A stepless bicycle gear hub turns about a fixed axle, 100,000 a year, which takes 50 Nm of reaction, 1,500 N from the wheel and 1,370 N from the chain into the frame, in rain and road salt. From the middle between the frame faces (±67.5 mm), plus toward the sprocket, it carries an M10 × 1 locknut (−67.5 to −62.5), a spacer, a 12 mm bore bearing (−52 to −44), a 15 mm shaft seal (−41.3 to −36.3), a pressed-on carrier with a 15.28 mm bore (−22.6 to −18.1) and 34 internal teeth of module 0.5 (to −12), a 15 mm bore bearing (−8.5 to 0.5), a twisting plate of 14.1 mm bore (11.1 to 14.6), a 14 mm bush and O-ring (22.5 to 50.4) and an M10 × 1 nut (61 to 67.5). Outside dropouts of 4 to 8 mm come washers keyed to flats 8 mm apart, and at least 20 mm of axle must stand out.

All seats step down from one toothed collar, −18.1 to −8.5, so the carrier and left bearing go on from one end and the other bearing from the other. The collar's two faces stop carrier and bearing. The seats beside it, 15.3 and 15.01 mm, lie below the teeth's 15.75 mm root, so a hob runs out freely.

The steel is 42CrMo4, turned, hobbed, hardened, ground on the seats and, with these masked, zinc plated against salt: 8 µm of zinc would add 16 µm to seats that press by only 10 to 20 µm. The flatted ends are weakest: taken as a plain 8 mm round, one end alone under all 50 Nm sees 16 × 50,000/(π × 8³) = 497 MPa in shear, and two keyed washers share it. Thread reliefs of 8.7 mm have 0.8 mm radii.

At 186 mm long it stands 25.5 mm out of each face. The flats reach full depth 71 mm from the middle (`FLAT_START`), which is 3.5 mm out, so a keyed washer seats against even a 4 mm dropout. Flats from 5.5 mm out would hold it up to 1.5 mm off. A plain washer beneath the keyed one is no cure: it keeps the tab out of the dropout's slot, and the axle could turn. The flats' run-out, 3.3 mm long, still clears the nuts inside the frame by 0.2 mm.

The part in FreeCAD (millimetres):

```python
"""Axle."""

import FreeCAD as App
import Part
from FreeCAD import Vector
from math import acos, cos, degrees, radians, sin, sqrt, tan

SPACING = 135
AXLE_END = 93
THREAD_D = 10
FLATS = 8
FLAT_START = 71  # 3.5 outside the frame face, for dropouts from 4; the run-out just clears the nuts
FLAT_RUN_R = 6
TIP_CHAMFER = 1.5
CENTRE_D = 4.2
NUT_H = 5
NUT_Z = SPACING / 2 - NUT_H
LEFT_JOURNAL_D, SEAT_D, PILOT_D, JOURNAL_D, JOURNAL_END = 12, 15, 15.3, 13.96, 61
NECK_D, NECK_L, NECK_R, AXLE_MODULE, AXLE_TEETH = 8.7, 2.5, 0.8, 0.5, 34  # thread reliefs, and the teeth that hold the carrier
LEFT_BEARING, LEFT_BEARING_Z = (12, 28, 8), -52
IDLER_BEARING = (15, 32, 9)
TIGHT_SHAFT = 0.01
CORE_Z = -4
PLATE_IN = 14.1
PLATE_OUT = 18.6
BACKLASH = 0.06


def polar(r, angle):
    return Vector(r * cos(radians(angle)), r * sin(radians(angle)), 0)


def shaft_r(bearing):
    return (bearing[0] + TIGHT_SHAFT) / 2


def outline(points):
    """A face through (r, z) corners; a third number rounds its corner, which must be square."""
    corners = [Vector(p[0], 0, p[1]) for p in points]
    edges = []
    last = corners[-1]
    for i, p in enumerate(points):
        corner = corners[i]
        if len(p) == 3:
            back = (corners[i - 1] - corner).normalize() * p[2]
            ahead = (corners[i + 1] - corner).normalize() * p[2]
            middle = corner + (back + ahead) * (1 - 1 / sqrt(2))
            edges.append(Part.LineSegment(last, corner + back).toShape())
            edges.append(Part.Arc(corner + back, middle, corner + ahead).toShape())
            last = corner + ahead
        else:
            edges.append(Part.LineSegment(last, corner).toShape())
            last = corner
    return Part.Face(Part.Wire(edges))


def gear(module, teeth, z, height):
    """An involute wheel of 20 degrees with a tooth on +x."""
    pitch = module * teeth / 2
    base, root, tip = pitch * cos(radians(20)), pitch - 1.25 * module, pitch + module
    involute = lambda r: degrees(tan(acos(base / r)) - acos(base / r))
    half = lambda r: 90 / teeth - degrees(BACKLASH * module / 2 / pitch) + involute(pitch) - involute(r)
    foot = max(base, root)
    step = 360 / teeth
    edges = []
    for i in range(teeth):
        a = i * step
        edges += [
            Part.LineSegment(polar(root, a - half(foot)), polar(foot, a - half(foot))).toShape(),
            Part.Arc(polar(foot, a - half(foot)), polar(pitch, a - half(pitch)), polar(tip, a - half(tip))).toShape(),
            Part.Arc(polar(tip, a - half(tip)), polar(tip, a), polar(tip, a + half(tip))).toShape(),
            Part.Arc(polar(tip, a + half(tip)), polar(pitch, a + half(pitch)), polar(foot, a + half(foot))).toShape(),
            Part.LineSegment(polar(foot, a + half(foot)), polar(root, a + half(foot))).toShape(),
            Part.Arc(polar(root, a + half(foot)), polar(root, a + step / 2), polar(root, a + step - half(foot))).toShape(),
        ]
    wheel = Part.Face(Part.Wire(edges)).extrude(Vector(0, 0, height))
    return wheel.translated(Vector(0, 0, z))


CIRCLIP_Z = LEFT_BEARING_Z + LEFT_BEARING[2]
AXLE_STEPS = 1 - NUT_Z + NECK_L, CIRCLIP_Z, CORE_Z - PLATE_OUT, CORE_Z - PLATE_IN, CORE_Z - IDLER_BEARING[2] / 2


def axle_end(way):
    """Chamfered tip and centre hole, from the thread to the axis."""
    return [(THREAD_D / 2, way * (AXLE_END - TIP_CHAMFER)), (THREAD_D / 2 - TIP_CHAMFER, way * AXLE_END),
            (CENTRE_D / 2, way * AXLE_END), (0, way * (AXLE_END - CENTRE_D / 2 / tan(radians(30))))]


def thread_relief(z, way):
    """From the shoulder at z to the thread."""
    return [(NECK_D / 2, z, NECK_R), (NECK_D / 2, z + way * 1.2), (THREAD_D / 2, z + way * NECK_L)]


left, seat, pilot, idler, journal = LEFT_JOURNAL_D / 2, SEAT_D / 2, PILOT_D / 2, shaft_r(IDLER_BEARING), JOURNAL_D / 2
neck, shoulder, hub, teeth, collar = AXLE_STEPS
profile = outline([
    *axle_end(-1)[::-1], *thread_relief(neck, -1)[::-1], (left - 0.5, neck), (left, neck + 1), (left, shoulder),
    (seat - 0.3, shoulder), (seat, shoulder + 0.8), (seat, hub - 0.5), (pilot, hub), (pilot, teeth + 1), (idler, teeth + 1),
    (idler, 1), (journal, 3), (journal, JOURNAL_END - 0.8), (journal - 0.25, JOURNAL_END), *thread_relief(JOURNAL_END, 1),
    *axle_end(1)])
axle = profile.revolve(Vector(0, 0, 0), Vector(0, 0, 1), 360)
axle = axle.fuse(gear(AXLE_MODULE, AXLE_TEETH, teeth, collar - teeth)).removeSplitter()


def flat(side, way):
    """Cutter for the flat on one side of one end, with a round run-out."""
    near, middle, far = (side * (FLATS / 2 + d) for d in (0, FLAT_RUN_R, 2 * FLAT_RUN_R))
    start, end = way * FLAT_START, way * (FLAT_START + 30)
    a, b, c, d = (Vector(-THREAD_D, y, z) for y, z in ((near, start), (near, end), (far, end), (far, start)))
    run_out = Part.Arc(d, Vector(-THREAD_D, middle, way * (FLAT_START - FLAT_RUN_R)), a).toShape()
    wire = Part.Wire([*Part.makePolygon([a, b, c, d]).Edges, run_out])
    return Part.Face(wire).extrude(Vector(2 * THREAD_D, 0, 0))


# flats for the keyed washers
flats = [flat(side, way) for side in (-1, 1) for way in (-1, 1)]

result = axle.cut(flats).removeSplitter()
Part.show(result)
```
